Two of these beams carry a machine cabinet of 1,041 kg, across its front and rear, so 1,600 a year are needed. Measured from the cabinet's middle and the face of its corner posts, which stand on the beam 72 mm above the floor, each end takes a castor with an M16 stem at 208 and 36 mm, sweeping a radius of 50 mm and loaded with up to 2.9 kN through a 6 mm plate that seats it 63 mm above the floor, and an M12 levelling foot at 281 and 12.5 mm; 2 mm side sills close the ends within 600 mm. A floor plate rests on it from 92 mm back, a fan cover is held by M5 screws at ±132 and 75 mm, M6 bolts for floor brackets meet its outer face at ±131 mm, 49 mm above the floor, and 32 mm cables pass under the rear beam.

The castors have to stand under the beam and still swivel, so I make it a channel that opens downward, laser-cut and folded from 3 mm S235. It is 150 mm wide and 36 mm high.

- **Front flange:** it stands 18 mm ahead of the posts. Its inner face is then 51 mm from the castor's stem, just outside the 50 mm sweep.
- **Rear flange:** it lies 132 mm behind the post face, which leaves the floor plate a flat bearing 34 mm deep ahead of the bend.
- **Height:** the flanges end 36 mm above the floor, so a 32 mm cable passes with 4 mm to spare.
- **Length:** 596 mm, which with two 2 mm sills makes 600 mm.

The web has clearance holes of 16.5 and 13.5 mm for castors and feet, and two M5 threads for the fan cover. The front flange has two 6.6 mm holes for the floor brackets. One shape serves both ends of the cabinet, so the M5 threads stay empty at the rear.

The part in build123d (millimetres):

```python
"""Base beam. x = 0 is the cabinet's middle, y = 0 the face of the posts, and z = 0 the flanges' lower edge, 36 mm above the floor."""

import math
from build123d import *

HALF_W = 300
FRAME_T = 2
BASE_Z = (36, 72)
BASE_Y = (-18, 132)
BASE_T = 3
BASE_HOLE_X, BASE_HOLE_Z = 131, 49  # for the bolt-down brackets
POST_D = 25
CASTOR_X = 208
CASTOR_Y = 36
FOOT_X = 281
FOOT_Y = POST_D / 2
BAY_FOOT_X = 132
BAY_FOOT_Y = 75
CLEAR = {3: 3.4, 4: 4.5, 5: 5.5, 6: 6.6, 8: 9, 10: 11, 12: 13.5, 16: 16.5}
RIGHT = (1, 0, 0)
BACK = (0, 1, 0)
UP = (0, 0, 1)
CUT = Mode.SUBTRACT
CENTRE = [(0, 0)]


def both(size):
    return (-size, size)


def grid(us, vs):
    return [(u, v) for v in vs for u in us]


def pattern(sketch, points):
    return Sketch([Pos(*point) * face for point in points for face in sketch.faces()])


def circles(d, points=CENTRE):
    with BuildSketch() as circle:
        Circle(d / 2)
    return pattern(circle.sketch, points)


def rounded_path(points, radii):
    start = points[0]
    for corner, following, r in zip(points[1:], points[2:], radii):
        before, after = (corner - start).normalized(), (following - corner).normalized()
        setback = r * math.tan(math.radians(before.get_angle(after)) / 2)
        Line(start, corner - before * setback)
        start = corner + after * setback
        TangentArc(corner - before * setback, start, tangent=before)
    Line(start, points[-1])


def folded(points, t, radii=None):
    """Section of bent sheet. The points follow one face, with the metal to their left; inside radii are t unless given."""
    near = [Vector(*point) for point in points]
    ways = [(b - a).normalized() for a, b in zip(near, near[1:])]
    lefts = [Vector(-way.Y, way.X) for way in ways]
    mitres = [lefts[0], *((a + b) / (1 + a.dot(b)) for a, b in zip(lefts, lefts[1:])), lefts[-1]]
    far = [point + mitre * t for point, mitre in zip(near, mitres)]
    outside = [a.cross(b).Z > 0 for a, b in zip(ways, ways[1:])]
    radii = radii or [t] * len(outside)
    with BuildSketch() as section:
        with BuildLine():
            rounded_path(near, [r + t * out for r, out in zip(radii, outside)])
            rounded_path(far, [r + t * (not out) for r, out in zip(radii, outside)])
            Line(near[0], far[0])
            Line(near[-1], far[-1])
        make_face()
    return section.sketch


def pad(sketch, axis, start, end, mode=Mode.ADD, draft=0):
    """With draft, in degrees, it narrows from start to end."""
    plane, way = {"x": (Plane.YZ.offset(start), RIGHT), "y": (Plane.XZ.offset(-start), BACK), "z": (Plane.XY.offset(start), UP)}[axis]
    extrude(plane * sketch, amount=abs(end - start), dir=Vector(way) * (end - start), taper=draft, mode=mode)


def pocket(sketch, axis, start, end, draft=0):
    pad(sketch, axis, start, end, CUT, draft)


def holes(d, points, axis, start, end):
    pocket(circles(d, points), axis, start, end)


high, half = BASE_Z[1] - BASE_Z[0], HALF_W - FRAME_T
with BuildPart() as beam:
    pad(folded([(BASE_Y[1], 0), (BASE_Y[1], high), (BASE_Y[0], high), (BASE_Y[0], 0)], BASE_T), "x", -half, half)
    holes(CLEAR[16], grid(both(CASTOR_X), [CASTOR_Y]), "z", 0, high)
    holes(CLEAR[12], grid(both(FOOT_X), [FOOT_Y]), "z", 0, high)
    holes(5, grid(both(BAY_FOOT_X), [BAY_FOOT_Y]), "z", 0, high)
    holes(CLEAR[6], grid(both(BASE_HOLE_X), [BASE_HOLE_Z - BASE_Z[0]]), "y", BASE_Y[0], 0)

result = beam.part
```
